This is the lower edge of a cleaning robot's sprung front bumper. Datum: middle of the front face at floor level; x across, y back, z up.

- Outside: follows a 350 mm square with corners of radius 92, back to y 127.5, from z 27 to 36.5.
- Above: a polycarbonate window, 2.5 thick, its outside 0.25 in from the square; joined permanently. Above z 36.5 a camera recess needs the space between x ±61 back to y 5, and between x ±50 back to y 13.
- Below: a cover strip on eight 2.2 mm screws at (±34, 7), (±96.3, 8), (±152.6, 43.2) and (±168, 104); its bosses end at z 30.6.
- Chassis: deck top at z 32. Tongues at x ±41 to ±76 start at y 6.6 and must stop the bumper after 4 mm. It also floats 2 sideways. Its ends slide on ears at deck height, x ±155 to ±170.4 from y 112 back, which stop the float; blocks at x ±158 to ±168, y 131.5, up to z 35, stop the ends after the same 4 mm.
- Two 7 mm springs push forward at x ±58, z 38.2, seated at y 7.
- Light beams at x ±72, y 21.5, z 44 to 50, in 10 mm gaps, must break after 1.5 mm.
- A 4 kg robot hits furniture at 0.5 m/s, and may be lifted by the bumper. 50,000 a year.

Each hit brings 0.5 x 4 x 0.5² = 0.5 J, and the window is polycarbonate. PC-ABS is tough enough for the one and welds to the other, and moulding gives the long curved section with its seats in one piece.

The outer wall is 2.5 mm thick below z 32.3. Its inner face stands 4 mm ahead of the chassis tongues, so wall and tongue end the travel, together with the rim's ends and the blocks behind them. A shelf from z 32.3 runs 0.3 above the deck and widens into pads over the tongues and ears, where the bumper slides. A lip 2 mm high behind the window's edge locates it for welding, and stops short of the camera recess.

Each spring has an end plate and two cheeks. The flags are 2.4 wide, which leaves 3.8 on each side in the gap for the 2 mm of float, and end at y 20. Eight bosses of 5 mm take the strip's screws; lifting by the bumper puts an average of 40 / 8 = 5 N on each. The bosses end at the shelf's top, z 34.5. Carried on up to z 36.5, each would stand only 0.3 mm from the wall, and a blade of mould steel so thin and 2 mm high would soon break. The screws still have 34.5 - 30.6 = 3.9 mm of hole.

The part in CadQuery (millimetres):

```python
"""Lower rim."""

import math
import cadquery as cq

WALL = 2.5
RIB_DRAFT = 0.6
SMALL_PILOT = 1.75
SMALL_BOSS = 5.0
SIDES = (1, -1)  # left, right
SIZE, CORNER = 350, 92
HALF = SIZE / 2
SKIRT_Z = 27
DECK_Z = 29.5
DECK_TOP = DECK_Z + WALL
BAND_Z0 = 36.5
LEAN = 0.25  # how far the side stands in at BAND_Z0
BUMPER_END = 127.5
STRIP_SCREW_IN = 7
SHELF_Z0, SHELF_Z1 = DECK_TOP + 0.3, DECK_TOP + 2.5
FUNNEL = (115, 40, 10)
TONGUE_X = (41, 76)
RETURN_X = 58
RETURN_Y0 = 7
RETURN_Z = 38.2
BUMP_SWITCH = (72, 31)
BUMP_SWITCH_Z = 44
FORK_T = 6
FLAG_Y = 20


def polar(at, r, angle):
    return at[0] + r * math.cos(math.radians(angle)), at[1] + r * math.sin(math.radians(angle))


ARC_CENTRE = (HALF - CORNER, CORNER)
STRIP_SCREWS = [
    (s * x, y)
    for x, y in (
        (34, STRIP_SCREW_IN),
        polar(ARC_CENTRE, CORNER - STRIP_SCREW_IN, -81),
        polar(ARC_CENTRE, CORNER - STRIP_SCREW_IN, -35),
        (HALF - STRIP_SCREW_IN, 104),
    )
    for s in SIDES
]


def section(plane):
    """The rim's (inset, z) profile."""
    return (
        cq.Workplane(plane)
        .polyline([
            (0, SKIRT_Z + 1.5), (LEAN - 0.05, BAND_Z0), (2.8, BAND_Z0), (2.85, BAND_Z0 + 2),
            (4.1, BAND_Z0 + 2), (4.2, SHELF_Z1), (7, SHELF_Z1), (7, SHELF_Z0),
            (WALL + 0.1, SHELF_Z0), (WALL, SKIRT_Z), (1.5, SKIRT_Z),
        ])
        .threePointArc((0.44, SKIRT_Z + 0.44), (0, SKIRT_Z + 1.5))
        .close()
    )


def box(x0, x1, y0, y1, z0, z1, draft=0.0):
    """A box between two corners; with a draft it narrows from z0 to z1."""
    width, depth, height = abs(x1 - x0), abs(y1 - y0), z1 - z0
    base = cq.Workplane("XY", origin=((x0 + x1) / 2, (y0 + y1) / 2, z0)).rect(width, depth)
    if not draft:
        return base.extrude(height)
    lean = height * math.tan(math.radians(draft))
    return base.workplane(offset=height).rect(width - 2 * lean, depth - 2 * lean).loft(ruled=True)


def turned(x, y, profile):
    """A (radius, z) profile revolved about z."""
    return cq.Workplane("XZ", origin=(x, y, 0)).polyline(profile).close().revolve(360, (0, 0), (0, 1))


def boss(x, y, d, z0, z, z1):
    """A round boss, widest at z and drafted towards both ends."""
    def r(end):
        return d / 2 - abs(end - z) * math.tan(math.radians(RIB_DRAFT))

    return turned(x, y, [(0, z0), (r(z0), z0), (d / 2, z), (r(z1), z1), (0, z1)])


def pilot(x, y, d, z0, z1, lead=0.3):
    """A drafted hole for a tapping screw, with its size 4 above the mouth z0."""
    def r(depth):
        return d / 2 + (4 - depth) * math.tan(math.radians(RIB_DRAFT))

    return turned(x, y, [(0, z0), (r(lead) + lead, z0), (r(lead), z0 + lead), (r(z1 - z0), z1), (0, z1)])


# the front, then a corner and a side on the left and on the right
straight = HALF - CORNER
front = section(cq.Plane((-straight, 0, 0), (0, 1, 0), (1, 0, 0))).extrude(2 * straight)
corner = section(cq.Plane((straight, 0, 0), (0, 1, 0), (1, 0, 0))).revolve(90, (CORNER, 0), (CORNER, 1))
side = section(cq.Plane((HALF, CORNER, 0), (-1, 0, 0), (0, 1, 0))).extrude(BUMPER_END - CORNER)
part = front.union(corner).union(side).union(corner.mirror("YZ")).union(side.mirror("YZ"))

part = part.cut(box(-FUNNEL[0] / 2 - 4, FUNNEL[0] / 2 + 4, -1, 20, BAND_Z0, 50))

for s in SIDES:
    # slides on the chassis's tongues and ears, seat of the return spring and the switch's flag
    part = (
        part
        .union(box(s * (RETURN_X - 6), s * TONGUE_X[1], 5, 14, SHELF_Z0, SHELF_Z1))
        .union(box(s * 161.5, s * 170, 112, BUMPER_END, SHELF_Z0, SHELF_Z1))
        .union(box(s * BUMP_SWITCH[0] - 1.2, s * BUMP_SWITCH[0] + 1.2, 8, FLAG_Y,
                   SHELF_Z0, BUMP_SWITCH_Z + FORK_T, draft=RIB_DRAFT))
        .union(box(s * RETURN_X - 5.3, s * RETURN_X + 5.3, RETURN_Y0 - 1.8, RETURN_Y0,
                   SHELF_Z1 - 1, RETURN_Z + 3.6, draft=RIB_DRAFT))
    )
    for k in SIDES:
        part = part.union(box(s * RETURN_X + k * 3.7, s * RETURN_X + k * 5.2, RETURN_Y0 - 1, 13.5,
                              SHELF_Z1 - 1, RETURN_Z + 2.5, draft=RIB_DRAFT))

# the strip's screw bosses end at the shelf's top, for above it they would stand too close to the wall
for x, y in STRIP_SCREWS:
    part = part.union(boss(x, y, SMALL_BOSS, SKIRT_Z + 3.6, SHELF_Z0, SHELF_Z1))
for x, y in STRIP_SCREWS:
    part = part.cut(pilot(x, y, SMALL_PILOT, SKIRT_Z + 3.6, SHELF_Z1 + 1))

result = part
```
